- Pedestal of a robot arm; 60 a year, indoors. Datum: shoulder axis, underside z 0, front +x.
- Below: M10 threads at x −32 and 62, y ±70; 6 mm dowels at x ±67, 7 mm proud.
- Shoulder drive, lowered in: 107 mm flange on z 150, 86 mm spigot, eight M5 on a 96 mm circle from 22.5°; its 60 mm square motor hangs to z 20. Peak 127 N m.
- The arm turns above z 195.
- Rear: lead plate on x −139, 120 mm wide, z 20 to 153; M4 at y ±53, z 34 and 140. Leads run to the motor. Earth screw M6 at y −50, z 60.
- Stop block on z 155: M8 at x −120 and −94, y ±22; 12 kN, level, at z 200.
- Zero lug on x 70: M4 at y/z 8/132 and −8/148; 4 mm dowels at 6/148 and −6/132.

A block of 219 × 160 × 192 mm would weigh 18 kg, most of it chips, and 60 a year don't pay for a steel die. I sand-cast the base in A356 and machine it from its foot.

One core forms the motor's room, the rear box and the duct between them. Outside, 1° of draft leads away from a parting at the top of the 16 mm foot. The round wall is 10 to 11 mm thick below the drive; round the 114 mm well above it about 6 mm remain.

The drive's seat is cut at z 150 with an 86 mm bore that centres it. The top ends at z 192, 3 mm under the arm. The stop block's seat keeps 12 mm of metal over the box, so its M8 threads have 1.5 diameters.

One foot dowel fits a hole and the other a slot that points at it, so that small errors in their distance don't jam. A front rib carries the zero lug, and a boss inside the box the earth thread.

The model, in CadQuery:

```python
"""Base."""

import math
import cadquery as cq

SIDES = (-1, 1)


def grid(us, vs):
    """Every point with one of these u and v."""
    return [(u, v) for u in us for v in vs]


def pair(half, middle=0):
    return (middle - half, middle + half)


PITCH = {4: 0.7, 6: 1}
TAP_DRILL = {4: 3.3, 6: 5}
CLEAR = {10: 11}
PIN_HOLE, PIN_DEPTH = {4: 3.98, 6: 5.98}, 9  # for a dowel's pressed end
PIN_SLIP = {4: 4.03, 6: 6.02}  # for its free end
PIN_SLOT = (6.05, 3)  # of two dowels far apart, the second stands in a slot that points at the first: width, travel
LEAD_IN = 0.5
DRAFT, CAST_STOCK, CAST_FILLET = 1, 2.5, 3
REDUCER = {25: dict(boss=86, circle=96)}
REDUCER_BACK = 36
REDUCER_SINK = 2
ADAPTER_T = 16
ADAPTER_SPIGOT = 5
MOTOR_FACE = REDUCER_BACK + ADAPTER_T
REDUCER_FIRST = 22.5
BASE_FOOT, BASE_FOOT_T, BASE_R, BASE_H, BASE_WALL = 160, 16, 66, 192, 10
BOX_X, BOX_HALF, BOX_H, BOX_FACE = (-143, -50), 70, 157, -139
RIB_X, RIB_HALF, RIB_FACE = 74, 15, 70
BASE_BOLTS = grid((-32, 62), pair(70))
BASE_PINS, BASE_PIN_HOLE = grid(pair(67), [0]), PIN_SLIP[6]
BASE_WELL, BOX_CEILING = 114, 143
BASE_WINDOW, BASE_WINDOW_R = (88, 30, 146), 10  # width, from, to
REAR_SCREWS = grid(pair(53), (34, 140))
BOND_CASTING = (BOX_FACE + BASE_WALL + 1, -50, 60)
BOND_BOSS, BOND_BAY = (22, 18), (16, 7)  # the screw's boss: length, width; its bay beside the window: width, corner radius
LUG_Z = 140
LUG_STEP = 124
LUG_SCREWS, LUG_PINS = ([(y * s, LUG_Z + z * s) for s in SIDES] for y, z in ((8, -8), (6, 8)))  # on crossed diagonals: two dowels, 1.7 d inside the rib's flanks, clock the lug
STOP_BLOCK = (-134, -80, 64)
STOP_SEAT, STOP_STEP = BOX_H - 2, STOP_BLOCK[1] + 4
STOP_SCREWS = grid((-120, -94), pair(22))  # they bear the 12 kN on the stop block
ARM_1_Z = 195
J1_OUTPUT_Z = ARM_1_Z + REDUCER_SINK
J1_SEAT_Z = J1_OUTPUT_Z - MOTOR_FACE + ADAPTER_SPIGOT


def rectangle(u0, u1, v0, v1, r):
    """A sketch of a rectangle with round corners."""
    return (
        cq.Sketch()
        .push([((u0 + u1) / 2, (v0 + v1) / 2)])
        .rect(u1 - u0, v1 - v0)
        .reset()
        .vertices()
        .fillet(r)
    )


def block(x0, x1, y0, y1, z0, z1):
    return cq.Workplane("XY", origin=(x0, y0, z0)).box(x1 - x0, y1 - y0, z1 - z0, centered=False)


def across(sketch, x0, x1):
    """Extrudes a sketch in y, z along X."""
    return cq.Workplane("YZ", origin=(x0, 0, 0)).placeSketch(sketch).extrude(x1 - x0)


def hole(plane, level, points, d, depth):
    """Tools for holes from a level of the plane; a negative depth runs against its normal."""
    return cq.Workplane(plane).workplane(offset=level).pushPoints(points).circle(d / 2).extrude(depth)


def tapped(plane, level, points, m, depth):
    """Blind threads, drilled three pitches deeper."""
    drill = hole(plane, level, points, TAP_DRILL[m], depth + math.copysign(3 * PITCH[m], depth))
    return drill.union(hole(plane, level, points, m, depth))


def dowelled(plane, level, points, d, depth):
    """Blind reamed holes, drilled 1 deeper."""
    drill = hole(plane, level, points, round(d - 0.2, 1), depth + math.copysign(1, depth))
    return drill.union(hole(plane, level, points, d, depth))


def is_barrel_seam(e):
    """The upright edges where the box and the rib meet the round body."""
    c = e.Center()
    return (
        e.Length() > 100
        and e.geomType() != "CIRCLE"
        and abs(math.hypot(c.x, c.y) - BASE_R + 1) < 2
        and abs(c.y) > 5
    )


def base_outside():
    """As cast, parted at the top of the foot."""
    parting = cq.Workplane("XY", origin=(0, 0, BASE_FOOT_T))
    box = parting.placeSketch(rectangle(*BOX_X, *pair(BOX_HALF), 10)).extrude(BOX_H - BASE_FOOT_T, taper=DRAFT)
    rib = parting.placeSketch(rectangle(BASE_R - 20, RIB_X, *pair(RIB_HALF), 4)).extrude(BOX_H - BASE_FOOT_T, taper=DRAFT)
    height = BASE_H + CAST_STOCK - BASE_FOOT_T
    barrel = cq.Solid.makeCone(
        BASE_R, BASE_R - height * math.tan(math.radians(DRAFT)), height, pnt=cq.Vector(0, 0, BASE_FOOT_T)
    )
    foot = (
        parting.workplane(invert=True)
        .placeSketch(rectangle(*pair(BASE_FOOT / 2), *pair(BASE_FOOT / 2), 10))
        .extrude(BASE_FOOT_T + CAST_STOCK, taper=DRAFT)
    )
    return box.union(rib).union(cq.Workplane(obj=barrel)).edges().filter(is_barrel_seam).fillet(5).union(foot)


def base_inside():
    """The room that the core leaves, with its prints."""
    r, neck, well = BASE_R - BASE_WALL - 1, REDUCER[25]["boss"] / 2 - CAST_STOCK, BASE_WELL / 2 - CAST_STOCK
    x, y, z = BOND_CASTING
    boss = (
        cq.Workplane("YZ", origin=(BOX_FACE, y - BOND_BOSS[1] / 2, z))
        .slot2D(2 * BOND_BOSS[1], BOND_BOSS[1])
        .extrude(x + BOND_BOSS[0] - BOX_FACE)
    )
    box = (
        cq.Workplane("XY", origin=(0, 0, BASE_FOOT_T + 9))
        .placeSketch(rectangle(BOX_FACE + BASE_WALL, BOX_X[1] - BASE_WALL - 2, *pair(BOX_HALF - BASE_WALL - 1), 6))
        .extrude(BOX_CEILING - BASE_FOOT_T - 9)
        .faces("|Z")
        .edges()
        .fillet(CAST_FILLET)
        .cut(boss)
    )
    profile = [
        (0, -30),
        (r - 1, -30),
        (r, BASE_FOOT_T),
        (r - 1, J1_SEAT_Z - 13),
        (neck, J1_SEAT_Z - 13),
        (neck, J1_SEAT_Z + CAST_STOCK),
        (well, J1_SEAT_Z + CAST_STOCK),
        (well - 1.5, BASE_H + 30),
        (0, BASE_H + 30),
        (0, -30),
    ]
    section = (
        cq.Sketch()
        .polygon(profile)
        .reset()
        .vertices(cq.selectors.NearestToPointSelector((r - 1, J1_SEAT_Z - 13, 0)))
        .fillet(4)
    )
    passage = across(rectangle(-32, 32, BASE_FOOT_T + 9, J1_SEAT_Z - 20, 6), BOX_X[1] - 20, -30)
    return cq.Workplane("XZ").placeSketch(section).revolve(360, (0, 0, 0), (0, 1, 0)).union(box).union(passage)


def make_base():
    u, (wide, z0, z1) = REDUCER[25], BASE_WINDOW
    body = base_outside().cut(base_inside()).intersect(block(BOX_FACE, RIB_X + 20, -100, 100, 0, BASE_H))

    # the reducer's seat
    lead_in = cq.Solid.makeCone(
        u["boss"] / 2, u["boss"] / 2 + LEAD_IN, LEAD_IN, pnt=cq.Vector(0, 0, J1_SEAT_Z - LEAD_IN)
    )
    reducer_bolts = (
        cq.Workplane("XY", origin=(0, 0, J1_SEAT_Z))
        .polarArray(u["circle"] / 2, REDUCER_FIRST, 360, 8)
        .circle(5 / 2)
        .extrude(-14)
    )
    body = (
        body.cut(hole("XY", BASE_H, [(0, 0)], BASE_WELL, J1_SEAT_Z - BASE_H))
        .cut(hole("XY", J1_SEAT_Z, [(0, 0)], u["boss"], -14))
        .cut(cq.Workplane(obj=lead_in))
        .cut(reducer_bolts)
    )

    # the foot
    pin_slot = cq.Workplane("XY").pushPoints(BASE_PINS[:1]).slot2D(sum(PIN_SLOT), PIN_SLOT[0]).extrude(PIN_DEPTH)
    body = (
        body.cut(hole("XY", BASE_FOOT_T, BASE_BOLTS, CLEAR[10], -BASE_FOOT_T))
        .cut(dowelled("XY", 0, BASE_PINS[1:], BASE_PIN_HOLE, PIN_DEPTH))
        .cut(pin_slot)
    )

    # the rear window, and the bonding screw's bay beside it
    x, y, z = BOND_CASTING
    body = (
        body.cut(across(rectangle(*pair(wide / 2), z0, z1, BASE_WINDOW_R), BOX_FACE, BOX_FACE + BASE_WALL + 1))
        .cut(hole("YZ", BOX_FACE, REAR_SCREWS, 4, BASE_WALL + 2))
        .cut(across(rectangle(y - BOND_BAY[0] / 2, 0, *pair(BOND_BAY[0] / 2, z), BOND_BAY[1]), BOX_FACE, x))
        .cut(tapped("YZ", x, [(y, z)], 6, 13))
    )

    # the lug's seat on the rib
    body = (
        body.cut(block(RIB_FACE, RIB_X + 5, -30, 30, LUG_STEP, BOX_H + 1))
        .cut(tapped("YZ", RIB_FACE, LUG_SCREWS, 4, -8))
        .cut(dowelled("YZ", RIB_FACE, LUG_PINS, PIN_HOLE[4], -PIN_DEPTH))
    )

    # the stop block's seat
    return body.cut(block(BOX_X[0], STOP_STEP, -BOX_HALF, BOX_HALF, STOP_SEAT, BOX_H + 1)).cut(
        hole("XY", STOP_SEAT, STOP_SCREWS, 8, -(STOP_SEAT - BOX_CEILING + CAST_FILLET))
    )


result = make_base()
```
